For transport, a drone's two folded rotor blades lie side by side above the arm tube and must not flap or rub. Design what holds them there. It goes on and comes off by hand, many times a day, without tools.

Look along the 50 mm tube and take its axis as zero. Where the part sits, both blades are 7 mm thick and 69 mm wide. One runs from 69 mm left, 133 mm up, to the centreline at 123 mm up. The other runs from 15 mm right, 133 mm up, to 84 mm right, 123 mm up. Half of the arms have the mirror image of this. A blade weighs about 0.4 kg.

The blades' surface must not be scratched. The part gets wet and muddy and is dropped on the ground. Each drone carries four, so 6,000 a year.

Soft closed-cell foam suits this job: it grips without marking the blades, takes up no water and survives being dropped. One moulded piece, 18 mm thick, does everything.

At the bottom is an open ring with a 48 mm bore for the 50 mm tube, so it always grips. Its mouth is 36 mm wide and flares outward; the foam gives as the ring is pressed on and then closes below the tube. A 44 mm wide column carries the head with two sloping slots, one for each blade. They are 6 mm high at the narrow face, a little less than the blade, and open slightly toward the other face through the mould's draft. About 10 mm of foam surrounds the slots, and 14 mm lies beside the tube.

The blades' positions differ left and right, but a mirrored arm needs only the same piece turned over. One mould therefore serves all four.

The model, in build123d:

```python
"""Blade holder. Slides over both folded blades and is pressed onto the arm tube, whose axis is z; y runs up the rotor's axis. Turned over, it fits the other hand."""

import math
from functools import cache
from build123d import *

TUBE_D = 50
HUB_SEAT = 99
PLATE_THICK = 4
HUB_GAP = 18
PIVOT_R = 42
BLADE_STATIONS = [
    (8, 16, 32, 13, 0, 0, 1), (26, 19, 40, 13, 1, 0, 1), (55, 27, 68, 12.6, 13, 0, 1.8), (95, 38, 102, 12.3, 18, 1, 2.5), (160, 41, 106, 12, 17, 3, 2.5), (260, 39, 97, 11.2, 14, 7, 2.5),
    (380, 33, 82, 9, 10, 13, 2.5), (500, 24, 64, 6, 8, 19, 2.5), (580, 14, 48, 3.8, 7, 22, 2.5), (620, 4, 36, 2.7, 6, 20, 2.5), (644, -8, 23, 2, 6, 16, 2.5)]
BLADE_SECTIONS, CHORD_POINTS = 29, (0, 0.04, 0.12, 0.3, 0.5, 0.75, 1)
CORE_SECTIONS = (0, 3, 4, 5, 7, 9, 11, 13, 15, 17, 19)
BLADE_SKIN = 3.3
CORE_EDGE = 1.6
BLADE_EDGE = 1
CUT = Mode.SUBTRACT
BOTH = (-1, 1)


def sin(degrees):
    return math.sin(math.radians(degrees))


def cos(degrees):
    return math.cos(math.radians(degrees))


def tan(degrees):
    return math.tan(math.radians(degrees))


def boss(at, along, d, length, draft=0, mode=Mode.ADD):
    """A round boss on the part being built; draft narrows it away from its foot."""
    plane = Plane(origin=at, z_dir=along)
    add(Solid.make_cone(d / 2, d / 2 - length * tan(draft), length, plane) if draft else Solid.make_cylinder(d / 2, length, plane), mode=mode)


def hole(at, along, d, depth, draft=0):
    boss(at, along, d, depth, draft, CUT)


def rounded(corners, r, plane=Plane.XY):
    """A sketch of a polygon with rounded corners."""
    if sum(a[0] * b[1] - a[1] * b[0] for a, b in zip(corners, [*corners[1:], corners[0]])) < 0:
        corners = corners[::-1]
    with BuildSketch(plane) as outline:
        Polygon(*corners, align=None)
        if r:
            fillet(outline.vertices(), r)
    return outline.sketch


def mirrored(half):
    """The corners of an outline that is symmetric about its second axis."""
    return [*half, *((-u, v) for u, v in reversed(half) if u)]


def blade_stations():
    """Sections that close up toward root and tip, on smooth curves that never overshoot the stations."""
    rows = BLADE_STATIONS
    rates = [[(v - u) / (b[0] - a[0]) for u, v in zip(a, b)] for a, b in zip(rows, rows[1:])]
    slopes = [rates[0], *([2 * p * q / (p + q) if p * q > 0 else 0 for p, q in zip(a, b)] for a, b in zip(rates, rates[1:])), rates[-1]]
    for i in range(BLADE_SECTIONS):
        x = rows[0][0] + (rows[-1][0] - rows[0][0]) * sin(90 * i / (BLADE_SECTIONS - 1)) ** 2
        k = sum(row[0] < x for row in rows[1:-1])
        h = rows[k + 1][0] - rows[k][0]
        t = (x - rows[k][0]) / h
        yield [(1 - t) ** 2 * ((1 + 2 * t) * a + t * h * p) + t * t * ((3 - 2 * t) * b + (t - 1) * h * q) for a, b, p, q in zip(rows[k], rows[k + 1], slopes[k], slopes[k + 1])]


def blade_section(station, hand, core=False):
    """Points of the upper and the lower face at one station, from leading to trailing edge; hand 1 turns anticlockwise."""
    x, lead, chord, thick, pitch, rise, thinning = station
    start, end = (BLADE_SKIN / chord, math.sqrt(thick) / (2.8 + 1.5 * thinning)) if core else (0, 1)
    faces, crest = [], 1 / (1 + 2 * thinning)
    for side in (1, -1):
        points = []
        for share in CHORD_POINTS:
            u = start + (end - start) * share
            depth = BLADE_EDGE + (thick - BLADE_EDGE) * math.sqrt(u / crest) * ((1 - u) / (1 - crest)) ** thinning
            if core:
                depth = CORE_EDGE + max(thick - 2 * BLADE_SKIN - 2.4, 0.4) * 2.6 * math.sqrt(share) * (1 - share)
            along, camber = lead - u * chord, 0.12 * chord * u * (1 - u) * min(pitch / 6, 1)
            up = camber + side * depth / 2
            points.append(Vector(x, hand * (along * cos(pitch) - (up if 0 < share < 1 else camber) * sin(pitch)), rise + along * sin(pitch) + up * cos(pitch)))
        faces.append(points)
    return faces


@cache
def blade_sections(hand, core=False):
    return {k: blade_section(station, hand, core) for k, station in enumerate(blade_stations()) if k in CORE_SECTIONS or not core}


HOLDER_SECTION, HOLDER_THICK, HOLDER_RIM, HOLDER_MOUTH, HOLDER_SLOT = 18, 18, 13, 36, 7

upper, lower = blade_sections(1)[HOLDER_SECTION]
lead, trail = ((upper[k] + lower[k]) / 2 for k in (0, -1))
slots = [[(side * PIVOT_R - p.Y, HUB_SEAT + PLATE_THICK + HUB_GAP / 2 + p.Z + 1) for p in (lead, trail)] for side in BOTH]
(left, top), (right, bottom), r = slots[0][0], slots[1][1], TUBE_D / 2 + HOLDER_RIM
left, right, top, bottom = round(left - HOLDER_RIM), round(right + HOLDER_RIM), round(top + HOLDER_RIM), round(bottom - HOLDER_RIM)
outline = [(r, -28), (r, 28), (22, 46), (22, bottom), (right, bottom), (right, top), (left, top), (left, bottom), (-22, bottom), (-22, 46), (-r, 28), (-r, -28)]
with BuildPart() as holder:
    extrude(rounded(outline, 6), amount=HOLDER_THICK, taper=1.5)
    hole((0, 0, 0), (0, 0, 1), TUBE_D - 2, HOLDER_THICK, -1.5)
    extrude(rounded(mirrored([(HOLDER_MOUTH / 2 + 8, -31), (HOLDER_MOUTH / 2 - 2, -12)]), 0), amount=HOLDER_THICK, taper=-1.5, mode=CUT)
    for a, b in slots:
        with BuildSketch():
            SlotCenterPoint((Vector(a) + Vector(b)) / 2, a, HOLDER_SLOT - 1)
        extrude(amount=HOLDER_THICK, taper=-1.5, mode=CUT)

result = holder.part
```
